Middle section of a small waterproof servo's case. Datum: centre of its lower face, z up, lead end at −x.

- Bottom cover: 40.5 x 20 mm, corners R0.7. Its spigot, 38 x 17.5 mm, R1.7, rises 1.3 mm.
- Circuit board: 0.1 mm inside the spigot's outline, up to x = 3.5, pressed upward, top face at z = 2.5.
- Gear deck: 38 x 17.5 mm, R1.7, clamped down, underside at z = 14.7.
- Top cover: joint face at z = 20.0; it must not touch this part.
- An O-ring of 0.8 mm cord round each spigot needs a 0.62 mm gap.
- Motor: Ø17, axis at x = 9.6, passes down from z = 14.7. It sheds 2.5 W here while the servo holds its rated load, and 3.6 W while it swings that load without pause.
- Potentiometer: hangs under the deck round (−10, 0), 13.3 mm across, with a Ø5.5 screw head at (−2.65, 4), wired to the board.
- Four 1.7 mm screws pass at (±17.3, ±7.05).
- Outside: water and mud.
- 20,000 a year.

The section is nearly the same over the whole height and has to spread heat, so I extrude it in aluminium 6063-T6, saw it, mill it to 19.9 mm and anodise it. That leaves a 0.1 mm seam under the top cover.

The motor's bore is finished at 17.1 mm, 0.05 mm clear a side, from an extruded bore with 0.2 mm of stock a side. Its side walls are 1.45 mm thick. The other hollow takes the potentiometer and its wires.

The screw channels open into the two hollows, so the extrusion die needs no thin cores for them.

Each end is milled to two depths. The recess is 38.3 x 17.8 mm, 0.15 mm clear a side. It is 2.5 mm deep below, where its ledge stops the board, and 5.2 mm deep above, where it carries the deck. Round it runs the seal's rebate, 0.62 mm deep below and 0.52 mm above, where the seam adds the rest.

CAD program (FreeCAD, mm):

```python
"""Middle case; z = 0 at its lower face. LOW_JOINT, TOP_JOINT, CASE_TOP, DECK_Z, BASE_TOP and BOARD_Z count from the servo's base, 5.5 mm lower."""

import math
import FreeCAD as App
import Part
from FreeCAD import Vector

LENGTH = 40.5
WIDTH = 20.0
CORNER_R = 0.7
LOW_JOINT, TOP_JOINT = 5.5, 25.5
JOINT_GAP = 0.1  # the top cover seats on the deck alone, and so clamps it; the seal ring bridges this seam
CASE_TOP = TOP_JOINT - JOINT_GAP
CASE_H = CASE_TOP - LOW_JOINT
OUTPUT_X = -10.0
SPIGOT_L = 38.0
SPIGOT_W = 17.5
SPIGOT_R = 1.7
BASE_SPIGOT_H = 1.3
CASE_PLAY = 0.15
SEAL_GLAND = 0.62
SEAL_ROOM = 0.95
SCREW_X, SCREW_Y = (size / 2 - SPIGOT_R for size in (SPIGOT_L, SPIGOT_W))
SCREWS = [(sx * SCREW_X, sy * SCREW_Y) for sx in (-1, 1) for sy in (-1, 1)]
MESH_1_CENTRES = 8.85
MESH_4_CENTRES = 10.75
CENTRE_X = OUTPUT_X + MESH_4_CENTRES
MOTOR_X = CENTRE_X + MESH_1_CENTRES
DECK_Z = 20.2
MOTOR_SEAT = 17.1
MOTOR_LEAD = 0.25
CHANNEL_R, CLAW_R, CLAW_MOUTH, RING_R, RING_STOCK = 1.3, 2.4, 1.6, 9.8, 0.2
BASE_TOP = LOW_JOINT + BASE_SPIGOT_H
BOARD_Z = BASE_TOP + 0.2
BOARD_T = 1.0


def line(a, b):
    return Part.LineSegment(a, b).toShape()


def arc(a, b, c):
    return Part.Arc(a, b, c).toShape()


def prism(edges):
    """A closed outline at z = 0, its edges in order, extruded over the height of the case."""
    return Part.Face(Part.Wire(edges)).extrude(Vector(0, 0, CASE_H))


def upright_edges(shape):
    return [e for e in shape.Edges if abs(e.tangentAt(e.FirstParameter).z) > 0.99]


def rounded_block(length, width, radius, z, height):
    block = Part.makeBox(length, width, height, Vector(-length / 2, -width / 2, z))
    return block.makeFillet(radius, upright_edges(block))


def register(grow, z, height):
    """The outline of the spigots, grown all round."""
    return rounded_block(SPIGOT_L + 2 * grow, SPIGOT_W + 2 * grow, SPIGOT_R + grow, z, height)


def claw_edges(side, ring_end):
    """One long wall of the bay, with the claw and the screw channel at its end."""

    def at(radius, angle):
        return Vector(-SCREW_X + radius * math.cos(angle), side * (SCREW_Y + radius * math.sin(angle)), 0)

    mouth = -math.pi / 4
    wall = math.asin(CHANNEL_R / CLAW_R)
    outer = math.asin(CLAW_MOUTH / 2 / CLAW_R)
    inner = math.asin(CLAW_MOUTH / 2 / CHANNEL_R)
    start, end = wall, -math.pi / 2 - wall
    edges = [
        line(ring_end, at(CLAW_R, start)),
        arc(at(CLAW_R, start), at(CLAW_R, (start + mouth + outer) / 2), at(CLAW_R, mouth + outer)),
        line(at(CLAW_R, mouth + outer), at(CHANNEL_R, mouth + inner)),
        arc(at(CHANNEL_R, mouth + inner), at(CHANNEL_R, mouth + math.pi), at(CHANNEL_R, mouth - inner)),
        line(at(CHANNEL_R, mouth - inner), at(CLAW_R, mouth - outer)),
        arc(at(CLAW_R, mouth - outer), at(CLAW_R, (mouth - outer + end) / 2), at(CLAW_R, end)),
    ]
    return edges, at(CLAW_R, end)


def make_bay():
    wall_y = SCREW_Y + CHANNEL_R
    ring_x = MOTOR_X - math.sqrt(RING_R**2 - wall_y**2)
    top, bottom = Vector(ring_x, wall_y, 0), Vector(ring_x, -wall_y, 0)
    upper, upper_end = claw_edges(1, top)
    lower, lower_end = claw_edges(-1, bottom)
    ring = arc(bottom, Vector(MOTOR_X - RING_R, 0, 0), top)
    bay = prism(upper + [line(upper_end, lower_end)] + lower[::-1] + [ring])

    bay = bay.makeFillet(0.8, [e for e in upright_edges(bay) if e.CenterOfMass.x > 0])
    corners = []
    for e in upright_edges(bay):
        c = e.CenterOfMass
        if c.x < 0 and min(math.dist((c.x, c.y), s) for s in SCREWS) > CHANNEL_R + 0.1:
            corners.append(e)
    return bay.makeFillet(0.4, corners)


def make_motor_bay():
    radius = MOTOR_SEAT / 2 - RING_STOCK
    x0, x1 = SCREW_X - CHANNEL_R, SCREW_X + CHANNEL_R
    y = math.sqrt(radius**2 - (x0 - MOTOR_X) ** 2)
    end_y = SCREW_Y + CHANNEL_R
    motor_bay = prism([
        arc(Vector(x0, y, 0), Vector(MOTOR_X - radius, 0, 0), Vector(x0, -y, 0)),
        line(Vector(x0, -y, 0), Vector(x0, -SCREW_Y, 0)),
        arc(Vector(x0, -SCREW_Y, 0), Vector(SCREW_X, -end_y, 0), Vector(x1, -SCREW_Y, 0)),
        line(Vector(x1, -SCREW_Y, 0), Vector(x1, SCREW_Y, 0)),
        arc(Vector(x1, SCREW_Y, 0), Vector(SCREW_X, end_y, 0), Vector(x0, SCREW_Y, 0)),
        line(Vector(x0, SCREW_Y, 0), Vector(x0, y, 0)),
    ])
    corners = [
        e for e in upright_edges(motor_bay)
        if abs(e.CenterOfMass.x - x0) < 0.01 and abs(e.CenterOfMass.y) < SCREW_Y - 0.1
    ]
    return motor_bay.makeFillet(0.4, corners)


def case_section():
    """The extruded section: a bay for the electronics, a ring for the motor, four screw channels"""
    section = rounded_block(LENGTH, WIDTH, CORNER_R, 0, CASE_H)
    return section.cut(make_bay()).cut(make_motor_bay())


LOWER_RECESS = (BOARD_Z + BOARD_T - LOW_JOINT, SEAL_GLAND)
UPPER_RECESS = (CASE_TOP - DECK_Z, SEAL_GLAND - JOINT_GAP)

case = case_section()
case = case.cut(Part.makeCylinder(MOTOR_SEAT / 2, CASE_H, Vector(MOTOR_X, 0, 0)))
lead_z = DECK_Z - LOW_JOINT - MOTOR_LEAD
case = case.cut(Part.makeCone(MOTOR_SEAT / 2, MOTOR_SEAT / 2 + MOTOR_LEAD, MOTOR_LEAD, Vector(MOTOR_X, 0, lead_z)))
# a register and a seal rebate at each end
for z, way, depths in ((0, 1, LOWER_RECESS), (CASE_H, -1, UPPER_RECESS)):
    for grow, deep in zip((CASE_PLAY, SEAL_ROOM), depths):
        case = case.cut(register(grow, min(z, z + way * deep), deep))

result = case
Part.show(result)
```
